Under the load port's lift table hangs a tray for the junction board and its cables. It travels 360 mm up and down with the lift at 200 mm/s.

Positions are x from the centreline and y forward from the port plate. Four M4 spacers, 80 mm long, hang from the table at x ±88, y 205 and x ±45, y 171. Further back, a moving slide fills the space above the tray.

The board is 140 × 64 mm, on four M3 standoffs in a 90 × 32 mm pattern. Cables arrive from a chain on the right, whose near side is at x 126. Moving loops leave on the left, outside an arm whose side is at x −116 and whose foot reaches x −123.5. Earth wires from the frame and the door meet at one point here, and the mapper's starts at another.

On its way down the tray passes a screw housing that reaches y 85, and screw ends in front at y 215. The left wall is at x −172. Board and cables weigh under 0.5 kg (estimate). 400 a year.

The lift carries this tray on every stroke, so I keep it light: a flat plate of 2 mm aluminium 5052, laser-cut and anodised. It weighs about 0.17 kg; in steel it would be 0.5 kg.

The plate runs from y 89 to 212. That leaves 4 mm to the screw housing and 3 mm to the screw ends in front. On the right it stops at x 120, 6 mm from the chain. On the left it extends to x −164, so the fixed ends of the moving loops can be tied down outside the arm.

All four spacers stand near the front, so the rear overhangs by 82 mm. With 5 N at the rear edge, a strip only 90 mm wide, resting on spacers 34 mm apart, sags 5 × 82² × (82 + 34)/(3 × 70,000 × 60) = 0.31 mm.

Four 4.2 mm holes take pressed-in standoffs for the board, and two of 5.4 mm take pressed-in nuts for the earth screws. The plate itself joins the two earth points, and anodising insulates, so a serrated washer under each ring terminal must cut through to the metal. Cables are tied through five pairs of slots with a 5 mm bridge between them, which saves separate clips.

CAD program (build123d, mm):

```python
"""Lift tray. x from the centreline; y points back, and the port plate's front is at y = -10, so the brief's y 89 is -99 here; z = 0 is the tray's upper face."""

from functools import cache
from build123d import *

SIDES = (-1, 1)
X, Y, Z = Vector(1, 0, 0), Vector(0, 1, 0), Vector(0, 0, 1)
CLEAR = {3: 3.4, 4: 4.5, 5: 5.5, 6: 6.6, 8: 9}  # ISO 273 medium
CLINCH_HOLE = 5.4
STANDOFF_HOLE = 4.2
TIE_SLOT, TIE_BRIDGE = (2.5, 6), 5
LIFT_BOARD_HOLES = [(x, y) for x in (-40, 50) for y in (-14, 18)]
LIFT_BOARD_AT = (-25, -142)
TRAY = [(x, y, 4) for x, y in ((-164, -99), (-164, -160), (-100, -222), (100, -222), (120, -180), (120, -99))]
TRAY_T = 2
TRAY_SPACERS = [(s * x, y) for s in SIDES for x, y in ((88, -215), (45, -181))]
TRAY_EARTHS = {"table lug": (68, -207, -90), "mapper feed lug": (-112, -160, 0)}
TRAY_TIES = {"chain tail": (106, -168, 150), "hose in": (40, -107, 0), "hose out": (-55, -107, 0), "door fixed": (-155, -125, 90), "mapper fixed": (-138, -150, 90)}
CUT = Mode.SUBTRACT


def at(point, way=Z, x=None):
    """A place whose z points along way."""
    return Plane(origin=point, x_dir=x or (Y if abs(Vector(way).X) > 0.99 else X - Vector(way) * Vector(way).X), z_dir=way).location


def on_z(points, z):
    return [(x, y, z) for x, y in points]


def shifted(corners, du, dv):
    return [(c[0] + du, c[1] + dv, *c[2:]) for c in corners]


def outline(corners):
    """A sketch through corners (u, v) or (u, v, radius)."""
    with BuildSketch() as sketch:
        Polygon(*[c[:2] for c in corners], align=None)
        for c in corners:
            if len(c) > 2 and c[2]:
                fillet(sketch.vertices().sort_by_distance(c[:2])[0], c[2])
    return sketch.sketch


def across(axis, level):
    """The plane across an axis; it takes (y, z), (x, z) or (x, y)."""
    return Plane.YZ.offset(level) if axis == X else Plane.XZ.offset(-level) if axis == Y else Plane.XY.offset(level)


def prism(axis, corners, start, end, mode=Mode.ADD):
    extrude(across(axis, start) * outline(corners), amount=end - start, dir=axis, mode=mode)


def rod(points, way, d, length, mode=Mode.ADD):
    with Locations(*[at(p, way) for p in points]):
        Cylinder(d / 2, length, align=(Align.CENTER, Align.CENTER, Align.MIN), mode=mode)


def drill(points, way, d, depth):
    rod(points, way, d, depth, CUT)


def clear(points, way, m, depth):
    drill(points, way, CLEAR[m], depth)


def tie_slots(axis, ties, level, t):
    """Two slots for each tie, with a bridge between them."""
    w, length = TIE_SLOT
    with BuildSketch(across(axis, level)) as slots:
        with Locations(*[Location((u, v, 0), turn) for u, v, turn in ties.values()]):
            with GridLocations(0, TIE_BRIDGE + w, 1, 2):
                SlotOverall(length, w)
    extrude(slots.sketch, amount=t, dir=axis, mode=CUT)


@cache
def make_lift_tray():
    with BuildPart() as tray:
        prism(Z, TRAY, -TRAY_T, 0)
        clear(on_z(TRAY_SPACERS, 0), -Z, 4, TRAY_T)
        drill(on_z(shifted(LIFT_BOARD_HOLES, *LIFT_BOARD_AT), 0), -Z, STANDOFF_HOLE, TRAY_T)
        drill([(x, y, 0) for x, y, turn in TRAY_EARTHS.values()], -Z, CLINCH_HOLE, TRAY_T)
        tie_slots(Z, TRAY_TIES, -TRAY_T, TRAY_T)
    return tray.part


result = make_lift_tray()
```
